On the wire guide of a coil winder, a nozzle holder has to stand off from the guide arm, and an idler roller has to run beyond it on the same axis. From the arm's back face as datum, the arm is 16 mm thick and the holder reaches from 33 to 52 mm; both have a 10 mm bore and an M4 screw from the same side, at 8 and 46 mm, and the roller runs on an M6 × 65 screw of which roller and lock nut take up 53.5 mm. The wire pulls with up to 30 N, either at the nozzle's mouth, 38.5 mm from the datum and up to 22 mm off the axis, or at the roller's middle, 80 mm from the datum, and the holder must not twist; 500 a year, for use indoors.

One straight rod carries both holder and roller. It is turned from 303 stainless, ground to 9.96 mm so that it slides into the 10 mm bores, and passivated. Its 52 mm run from the arm's back to the holder's outer face.

The wire at the nozzle twists the holder with up to 30 × 0.022 = 0.66 N m. Two flats in line, each 7 mm long and about 0.5 mm deep, give the M4 screws a seat against that. Any burr they raise stays below the round, so the rod can still be drawn out.

The outer end has an M6 thread 15 mm deep for the roller's screw, which enters 11.5 mm. It thus fills the thread behind the outer flat, where the wall is only 1.5 mm.

Bending is slight. With 30 N at the roller's middle, 64 mm from the arm, the stress is 30 × 64 / 97 = 20 MPa.

CAD program (build123d, mm):

```python
"""Nozzle rod."""

from build123d import *

SLIP = 0.04  # taken off a shaft that slides into its bore
SHAFT_FLAT = 0.5
GUIDE_T = 16
HOLDER_Z, HOLDER_T, HOLDER_SCREW = GUIDE_T + 17, 19, 13  # the nozzle stands off, so that a slanting wire clears the arm
GUIDE_ROD_D, GUIDE_ROD_L, GUIDE_ROD_TAP, ROD_FLAT_L = 10, HOLDER_Z + HOLDER_T, 15, 7
IDLER_SCREW = 6


def up(z, at=(0, 0)):
    return Location((*at, z))


def turned(*steps, bore=0, start=0):
    """Half section about z: each step is (diameter, length), or (diameter, diameter, length) for a cone."""
    line, z = [(bore / 2, start)], start
    for *d, length in steps:
        line += [(d[0] / 2, z), (d[-1] / 2, z + length)]
        z += length
    with BuildSketch(Plane.XZ) as section:
        Polygon(*dict.fromkeys([*line, (bore / 2, z)]), align=None)
    return section.sketch


def block(size, z=0, spots=((0, 0),), mode=Mode.ADD):
    with Locations(*[up(z, p) for p in spots]):
        Box(*size, align=(Align.CENTER, Align.CENTER, Align.MIN), mode=mode)


def drill(places, d, depth):
    """Holes that go in against the z of each place."""
    with Locations(*places):
        Cylinder(d / 2, depth, align=(Align.CENTER, Align.CENTER, Align.MAX), mode=Mode.SUBTRACT)


def break_ends(part, c=0.5):
    ends = part.edges().filter_by(GeomType.CIRCLE).group_by(Axis.Z)
    chamfer(ends[0] + ends[-1], c)


def flat(r, z, length):
    block((4, 12, length), z, [(r + 2, 0)], Mode.SUBTRACT)


with BuildPart() as rod:
    revolve(turned((GUIDE_ROD_D - SLIP, GUIDE_ROD_L)))
    break_ends(rod)
    drill([up(GUIDE_ROD_L)], IDLER_SCREW, GUIDE_ROD_TAP)
    for z in (GUIDE_T / 2, HOLDER_Z + HOLDER_SCREW):
        flat(GUIDE_ROD_D / 2 - SHAFT_FLAT, z - ROD_FLAT_L / 2, ROD_FLAT_L)

result = rod.part
```
